One housing carries each wheel shaft of a four-wheel robot, front and rear alike: 1,000 a year. Datum: outer face of the side plate, z toward the wheel.

- Bearings 17 × 30 × 7 at z = −3 to 4 and 29 to 36; a 17 × 26 × 7 shaft seal outside them.
- Plate: a 40 mm bore at the rear. At the front, a slot 40.1 wide, 44.1 long and 7.5 deep, in which the housing slides ±2 mm to tension a belt. Four M4 threads on a 64 mm circle, at 45 degrees.
- An 18 mm cam, 3 mm thick, on the plate's face 38.5 mm from the axis, pushes the front housing.
- A pulley turns round it: 113 mm inside, open at z = 7, floor at z = 44.5.

Load: 168 N at z = 96.5, 106 N sideways at 127 mm radius, and 600 N of belt pull at z = 27. At the rear, a gear on the shaft adds up to 974 N at z = −17.5. The joint to the plate must be IP67.

The wheel overhangs, so the bearings should sit far apart and far out. The housing therefore has a 36 mm nose that reaches to z = 43.5 mm, 1 mm short of the pulley's floor, and a 7 mm pilot that lets the inner bearing sit partly inside the plate.

The outer bearing pushes with about 1,050 N, and at the rear the gear can add 974 × 18/32 = 550 N. At the nose's root, 26.5 mm away, 1,600 N is 42 N m on a 36/30 mm tube, or 18 MPa, so 6061 aluminium is ample. Pilot, bearing seat and seal seat are turned in one chucking, which keeps them in line. The outer bearing stops against the step to the seal seat, and a circlip groove retains the inner one.

Slots in the 4 mm flange allow the ±2 mm travel, and four flats 59 mm apart give the cam a straight face at 29.5 mm. The groove for a 50 mm O-ring still surrounds the plate's slot at both ends of travel. That lets one housing serve front and rear.

The part in build123d (millimetres):

```python
"""Bearing housing."""

import math
from build123d import *

DOWN = (Align.CENTER, Align.CENTER, Align.MAX)
CLEAR = {3: 3.4, 4: 4.5, 8: 9, 10: 11}  # clearance holes


def polar(radius, degrees, about=(0, 0)):
    return about[0] + radius * math.cos(math.radians(degrees)), about[1] + radius * math.sin(math.radians(degrees))


def ring_of(radius, count, start=0):
    return [polar(radius, start + 360 * k / count) for k in range(count)]


COLLAR_L = 25
WHEEL_BEARING = (17, 30, 7)
SEAL_D = 26
HOUSING_PILOT_D, HOUSING_PILOT_L, HOUSING_FLANGE_D, HOUSING_FLANGE_T = 40, 7, 76, 4
HOUSING_D, HOUSING_L, HOUSING_SEAT, HOUSING_FLATS = 36, 43.5, 36, 59
HOUSING_SCREWS, TENSION_TRAVEL = ring_of(32, 4, 45), 4
ORING_BORE, ORING_CORD, ORING_GROOVE_W, ORING_GROOVE_DEPTH = 50, 1.5, 2.2, 1.2
BORE_CLIP_SLOT = 1.3
CLIP_GROOVE = {15: 14.3, 30: 31.4}


def turned(profile):
    """A body of revolution about Z from its (radius, z) outline."""
    with BuildPart() as body:
        with BuildSketch(Plane.XZ):
            Polygon(*profile, align=None)
        revolve(axis=Axis.Z)
    return body.part


def sleeve(bore, outside, width):
    return turned([(bore / 2, 0), (outside / 2, 0), (outside / 2, width), (bore / 2, width)])


def o_ring_groove(bore):
    return sleeve(bore + ORING_CORD - ORING_GROOVE_W, bore + ORING_CORD + ORING_GROOVE_W, ORING_GROOVE_DEPTH)


HOUSING_CLIP = HOUSING_SEAT - 2 * WHEEL_BEARING[2] - COLLAR_L  # the inner bearing's inner face
PILOT_R, SEAT_R = (HOUSING_PILOT_D - 0.04) / 2, WHEEL_BEARING[1] / 2
HOUSING_PILOT = [(PILOT_R - 0.5, -HOUSING_PILOT_L), (PILOT_R, 0.5 - HOUSING_PILOT_L), (PILOT_R, 0), (HOUSING_FLANGE_D / 2, 0)]
HOUSING_NOSE = [(HOUSING_FLANGE_D / 2, HOUSING_FLANGE_T), (HOUSING_D / 2 + 2, HOUSING_FLANGE_T), (HOUSING_D / 2, HOUSING_FLANGE_T + 2), (HOUSING_D / 2, HOUSING_L - 1), (HOUSING_D / 2 - 1, HOUSING_L)]
SEAL_SEAT = [(SEAL_D / 2 + 0.5, HOUSING_L), (SEAL_D / 2, HOUSING_L - 1), (SEAL_D / 2, HOUSING_SEAT)]
BEARING_SEAT = [(SEAT_R, HOUSING_SEAT), (SEAT_R, 0.5 - HOUSING_PILOT_L), (SEAT_R + 0.5, -HOUSING_PILOT_L)]

with BuildPart() as housing:
    add(turned(HOUSING_PILOT + HOUSING_NOSE + SEAL_SEAT + BEARING_SEAT))
    with Locations((0, 0, HOUSING_CLIP)):
        Cylinder(CLIP_GROOVE[WHEEL_BEARING[1]] / 2, BORE_CLIP_SLOT, align=DOWN, mode=Mode.SUBTRACT)
    Box(HOUSING_FLATS, HOUSING_FLATS, 2 * HOUSING_L, mode=Mode.INTERSECT)  # the tension cam bears on a flat
    add(o_ring_groove(ORING_BORE), mode=Mode.SUBTRACT)
    with BuildSketch():
        with Locations(*HOUSING_SCREWS):
            SlotCenterToCenter(TENSION_TRAVEL, CLEAR[4])
    extrude(amount=HOUSING_FLANGE_T, mode=Mode.SUBTRACT)

result = housing.part
```
